- Keeps two ball bearings apart in a robot's neck and leads fresh grease through the room between them.
- Datum: the rear bearing's inner side, z = 0. The front bearing begins at z = 48 mm.
- The outer rings are 95 mm across, in a plain bore of 95.02 mm. The spacer touches only these rings; their faces reach inward to 71 mm.
- The shaft inside is 60 mm across and turns.
- Grease enters through the bore's wall at z = 8 mm and leaves at z = 40 mm. Both holes are 5 mm wide, and the spacer may sit at any angle.
- A cover clamps the rings with up to 60 kN.
- 120 a year.

Since the spacer can sit at any angle, its grease ways must work all round. Both end thirds are turned down to 92 mm, which leaves a ring-shaped channel 1.5 mm deep under each hole in the bore. The middle third, at 94.8 mm, almost fills the bore and parts the channels. Fresh grease therefore has to go inward, past the bearings' inner side, before it can leave.

Four radial holes of 5 mm, two in each channel, lead it through the wall.

The bore is 84 mm, so the shaft has 12 mm all round. The ends bear on the outer rings only. After the chamfers each end face has 829 mm², and 60 kN gives 72 MPa, which S235 carries.

It is turned from bar to 48 mm length, and the holes are drilled in a jig.

The model, in build123d:

```python
"""Roll spacer."""

from collections import namedtuple
from math import acos, radians, sin, tan
from build123d import *

PITCH = {3: 0.5, 4: 0.7, 5: 0.8, 6: 1, 8: 1.25, 10: 1.5, 12: 1.75, 16: 2}
TAP_DRILL = {3: 2.5, 4: 3.3, 5: 4.2, 6: 5, 8: 6.8, 10: 8.5, 12: 10.2, 16: 14}
CLEARANCE = {3: 3.4, 4: 4.5, 5: 5.5, 6: 6.6, 8: 9, 10: 11, 12: 13.5, 16: 18}
COUNTERBORE = {4: 8, 5: 10, 6: 11, 8: 15, 10: 18, 12: 20, 16: 26}
WAYS = {"+X": (1, 0, 0), "-X": (-1, 0, 0), "+Y": (0, 1, 0), "-Y": (0, -1, 0), "+Z": (0, 0, 1), "-Z": (0, 0, -1)}
LEAD_IN = 0.5  # chamfer on seats, spigots and shaft ends
Holes = namedtuple("Holes", "kind way points d depth through sink")


def holes(kind, way, level, spots, d, depth, through=False, sink=0, frame=Location()):
    """Like holes in the face that looks `way` at `level`; spots are their two other coordinates.
    kind: "tap" or "clear" (d is the screw's size, sink the depth of its counterbore), "drill", "ream", "bore" (a seat) or "mill" (a recess)."""
    k = "XYZ".index(way[1])
    points = [(frame * Pos(*spot[:k], level, *spot[k:])).position for spot in spots]
    return Holes(kind, (frame * Pos(WAYS[way])).position - frame.position, points, d, depth, through or kind == "clear", sink)


def grid(us, vs):
    return [(u, v) for u in us for v in vs]


def both(v):
    return -v, v


CHANNEL_W = 16
CHANNELS = (0.5 * CHANNEL_W, 2.5 * CHANNEL_W)
ROLL_SPACER = [(92, CHANNEL_W), (94.8, CHANNEL_W), (92, CHANNEL_W)], [(84, 3 * CHANNEL_W)], 0
SPACER_PORTS = [holes("drill", way, x, grid([0], CHANNELS), 5, 5, True) for way, x in zip(("-X", "+X"), both(46))]


def outline(corners, plane=Plane.XY):
    """A face through the corners (u, v) or (u, v, radius)."""
    points, runs = [Vector(c[0], c[1]) for c in corners], []
    for k, (corner, p) in enumerate(zip(corners, points)):
        r = corner[2] if len(corner) > 2 else 0
        a, b = (points[k - 1] - p).normalized(), (points[(k + 1) % len(points)] - p).normalized()
        half = acos(max(-1, a.dot(b))) / 2
        runs.append([p + a * (r / tan(half)), p + (a + b).normalized() * (r / sin(half) - r), p + b * (r / tan(half))] if r else [p])
    edges = []
    for run, following in zip(runs, runs[1:] + runs[:1]):
        if len(run) == 3:
            edges.append(Edge.make_three_point_arc(*run))
        if (following[0] - run[-1]).length > 1e-6:
            edges.append(Edge.make_line(run[-1], following[0]))
    face = Face(Wire(edges))
    return plane * (face if face.normal_at().Z > 0 else -face)


def contour(steps, start, inside=False):
    """The (radius, z) points of a stepped diameter, with a lead-in on every outer corner."""
    points, z, s = [], start, -1 if inside else 1
    for k, (d, length) in enumerate(steps):
        drops = [s * (d - steps[n][0]) / 2 if 0 <= n < len(steps) else 1 for n in (k - 1, k + 1)]
        r, end = d / 2, z + length
        points += [(r - s * LEAD_IN, z), (r, z + LEAD_IN)] if drops[0] > LEAD_IN else [(r, z)]
        points += [(r, end - LEAD_IN), (r - s * LEAD_IN, end)] if drops[1] > LEAD_IN else [(r, end)]
        z = end
    return points


def contours(outside, inside, start):
    """The outer and the inner contour of a turned piece; a bore that is shorter than the piece is blind."""
    outer, inner = contour(outside, start), contour(inside, start, True) or [(0, start)]
    if inner[-1][1] < outer[-1][1]:
        inner = (inner[:-2] + [(inner[-2][0], inner[-1][1]), (0, inner[-1][1])] if inside else inner) + [(0, outer[-1][1])]
    return outer, inner


def section(outside, inside=(), start=0):
    """Half the section of a turned piece whose axis is z."""
    outer, inner = contours(outside, inside, start)
    return outline(outer + inner[::-1], Plane.XZ)


def mouths(table, lift=0):
    """The places of a table's holes, z pointing out, at the depth where a screw's head bears."""
    return [Plane(p + table.way * (lift - table.sink), z_dir=table.way).location for p in table.points]


def drill(*tables):
    """Cuts the holes of these tables into the part that is being built."""
    for t in tables:
        r, over = t.d / 2, 0.01 if t.kind in ("bore", "mill") else 1.5
        wall = [(r, over), (r, -t.depth)]
        if t.kind == "bore":
            wall = [(r + LEAD_IN + over, over), (r, -LEAD_IN), (r, -t.depth)]
        elif t.kind == "clear":
            r, wide = CLEARANCE[t.d] / 2, COUNTERBORE.get(t.d, 0) / 2
            wall = ([(wide, over), (wide, -t.sink), (r, -t.sink)] if t.sink else [(r, over)]) + [(r, -t.depth)]
        elif t.kind == "tap" and not t.through:
            core, floor = TAP_DRILL[t.d] / 2, -t.depth - 2 * PITCH[t.d]
            wall += [(core, -t.depth), (core, floor), (0, floor - core * tan(radians(20)))]
        closed = [(0, over), *wall] + ([(0, wall[-1][1])] if wall[-1][0] else [])
        tool = Solid.revolve(outline(closed, Plane.XZ), 360, Axis.Z)
        add([tool.moved(place) for place in mouths(t, t.sink)], mode=Mode.SUBTRACT)


def turned(steps, *tables):
    with BuildPart() as part:
        revolve(section(*steps), Axis.Z)
        drill(*tables)
    return part.part


result = turned(ROLL_SPACER, *SPACER_PORTS)
```
